This is the lower half of the body of a 2.5 kg electric aircraft that lands on its belly in wet grass at up to 10 g, about 245 N. Measured aft from the nose, the agreed round outer line has a radius of 42.5 mm at the end of its domed nose, 45.5 mm at 250, 34.5 mm at 550 and 25.5 mm at the open tail, 737 mm back; the upper half meets it on the level plane through the axis, where strips inside lap each half by 12 mm, and a clear nose cap takes over ahead of 13 mm. Cross frames, each with an opening 5 mm wide at the bottom that lets water along the belly, and a tail block are glued inside, everything is serviced from above or through the open tail, water that gets in must find its way out, and we need 200 a year.

The belly slides on the ground and nobody needs to open it, so I leave it unbroken: no cover, no screw heads, nothing to catch grass. The one opening is a 3 mm drain at 270 mm, close to where the body is deepest.

I vacuum-form it from ASA, which stands sun and knocks, and 200 a year pays for a simple forming tool. Split on the axis, the shape is never wider inside than at its rim, so it lifts straight off. A half round has 1.57 times the area of the flat it is drawn from, so the sheet starts thicker than the 1.2 mm wall I want.

At 1.2 mm the shell weighs about 115 g. It would dent between supports if it carried the landing alone, so the glued frames hold it round. The router trims the rim flat on the axis plane, to meet the upper half, and cuts the front edge square at 13 mm for the nose cap.

CAD program (FreeCAD, mm):

```python
"""Lower shell."""

import math

import FreeCAD as App
import Part
from FreeCAD import Vector

AXIS_Z = 45.5  # the pod's axis above its belly
NOSE_R = 42.5
POD_ROWS = [(100, 44), (170, 45), (250, 45.5), (330, 45), (400, 44), (450, 42), (500, 38.5), (550, 34.5), (600, 31.5), (670, 28), (737, 25.5)]  # x, radius
WALL = 1.2
WINDOW_X = 13
NOSE_LIP_R = 29.2  # inside the shells' front edge, where the sheet is drawn thinnest
DRAIN_X = 270
DRAIN_D = 3


def pod_line(inset=0):
    rows = [Vector(x, r - inset, 0) for x, r in [(NOSE_R, NOSE_R), *POD_ROWS]]
    curve = Part.BSplineCurve()
    curve.interpolate(Points=rows, InitialTangent=Vector(1, 0.02, 0), FinalTangent=rows[-1] - rows[-2])
    return curve.toShape()


def nose_arc(r, end_angle):
    circle = Part.Circle(Vector(NOSE_R, 0, 0), Vector(0, 0, 1), r)
    return circle.toShape(math.pi / 2, end_angle)


def pod_half():
    inner_r = NOSE_R - WALL
    outer_nose = nose_arc(NOSE_R, math.acos((WINDOW_X - NOSE_R) / NOSE_R))
    inner_nose = nose_arc(inner_r, math.pi - math.asin(NOSE_LIP_R / inner_r))

    # the front edge, from the outside of the nose round the lip to its inside
    front = Part.makePolygon([
        outer_nose.valueAt(outer_nose.LastParameter),
        Vector(WINDOW_X, NOSE_LIP_R, 0),
        inner_nose.valueAt(inner_nose.LastParameter),
    ])
    tail_x, tail_r = POD_ROWS[-1]
    tail = Part.makeLine(Vector(tail_x, tail_r - WALL, 0), Vector(tail_x, tail_r, 0))

    profile = Part.Wire([outer_nose, *front.Edges, inner_nose, pod_line(WALL), tail, pod_line()])
    return Part.Face(profile).revolve(Vector(0, 0, 0), Vector(-1, 0, 0), 180)


drain = Part.makeCylinder(DRAIN_D / 2, 20, Vector(DRAIN_X, 0, -AXIS_Z - 10))
shell = pod_half().cut(drain)

result = shell
Part.show(result)
```
